This block links a connecting rod to the knife of a cloth cutter and slides 32 mm up and down, 3,000 times a minute. Heights are from the 6 x 16 mm wrist pin's axis, depths forward from the knife's back. The rod's eye, 7 mm wide and 8.5 mm in radius, lies 5 to 12 mm forward. The knife is 20 x 1 mm and 203 mm long, with its top 63 mm below the pin and an open 5.4 mm slot, 9 mm deep, 8.5 mm forward.

Two fixed bronze gibs have 90° grooves, their apexes 2.5 mm forward and 12.54 mm either side of the knife's mid-plane. With the pin at its top they reach from 1 mm above it to 65 mm below. Only the far gib is fed with oil, 15 mm below the pin at that point. At the bottom of the stroke a sharpener part, from 13 mm forward, comes up to 74.5 mm below the pin. Cutting takes 60 N at the knife's front edge. 3,000 a year.

Every gram here shakes the machine, so the block is milled from 7075-T6 and hard anodised for the ways.

The vee ribs are 51 mm long, which keeps at least 42 mm in the gibs at both ends of the stroke. Their tips are cut flat at 24 mm across, so that only the flanks bear. A 2 mm cross hole carries oil to the near rib.

An 8 mm slot takes the rod. The knife lies against a 7 mm thick cheek and butts on a shoulder, and an M5 thread through the cheek clamps it.

A pocket in front saves weight and leaves a web of 15 x 5.5 mm. The knife weighs 30 g, so its inertia adds about 54 N to the 60 N of cutting. Both act forward of the web and bend it with 1.4 N·m, about 20 MPa.

The underside is 74.5 mm below the pin, level with the sharpener part, so the lower front corner has a 5.5 mm bevel.

CAD program (CadQuery, mm):

```python
"""Crosshead, drawn at the top of its stroke.

x runs forward, with the knife's back at x = 0.5; y runs to the far side from the knife's mid-plane; z runs up, with the wrist pin at z = 304.
"""

import cadquery as cq

AXIS = 388
OILER = (3, 289)
THROW, ROD_LENGTH, ROD_X, ROD_WIDE = 16, 100, 5.5, 7
WRIST = AXIS + THROW - ROD_LENGTH
BLADE_HEEL = 38
BLADE_LENGTH = 203
BLADE_THICK = 1
BLADE_TOP = BLADE_HEEL + BLADE_LENGTH
BLADE_SCREW = (9, BLADE_TOP - 6)
CROSSHEAD_UNDER, CROSSHEAD_BEVEL = BLADE_TOP - 11.5, 5.5  # the bevel clears the sharpener part at the bottom of the stroke


def block(x0, x1, y0, y1, z0, z1):
    """A box between two corners."""
    return cq.Workplane(origin=(x0, y0, z0)).box(x1 - x0, y1 - y0, z1 - z0, centered=False)


TONGUE = (1, 5, 12)  # rear, front, half width
VEE_X = 3
VEE_TIP = 12.5


def crosshead_blank():
    top = WRIST + 9
    body = (
        block(TONGUE[0] + 0.03, 17, -7.5, 7.5, CROSSHEAD_UNDER, top)
        .edges("|Y").edges(">X and <Z").chamfer(CROSSHEAD_BEVEL)
    )
    tongue = block(TONGUE[0] + 0.03, TONGUE[1] - 0.03, -TONGUE[2], TONGUE[2], top - 51, top)
    rod_slot = block(ROD_X - 0.5, ROD_X + ROD_WIDE + 0.5, -10, 10, WRIST - 12, top + 10).edges("|Y").fillet(3.2)
    window = block(6.5, 30, -10, 10, BLADE_TOP + 4, WRIST - 18).edges("|Y").fillet(6.2)  # to save weight
    blade_seat = block(0, 20, -10, BLADE_THICK / 2, 200, BLADE_TOP)

    wrist_hole = cq.Workplane("YZ", origin=(17, 0, WRIST)).circle(5.97 / 2).extrude(-16)
    screw_hole = cq.Workplane("XZ", origin=(BLADE_SCREW[0], 7.5, BLADE_SCREW[1])).circle(5 / 2).extrude(8.6)
    # takes oil across to the near gib
    oil_hole = cq.Workplane("XZ", origin=(OILER[0], 0, OILER[1])).circle(2 / 2).extrude(12.5, both=True)

    return (
        body.union(tongue)
        .cut(rod_slot)
        .cut(window)
        .cut(blade_seat)
        .cut(wrist_hole)
        .cut(screw_hole)
        .cut(oil_hole)
    )


vee = [(VEE_X - 3, VEE_TIP - 3), (VEE_X, VEE_TIP), (VEE_X + 3, VEE_TIP - 3), (20, VEE_TIP - 3)]
envelope = (
    cq.Workplane("XY", origin=(0, 0, 200))
    .polyline(vee + [(x, -y) for x, y in reversed(vee)])
    .close()
    .extrude(330 - 200)
)

result = crosshead_blank().intersect(envelope)
```
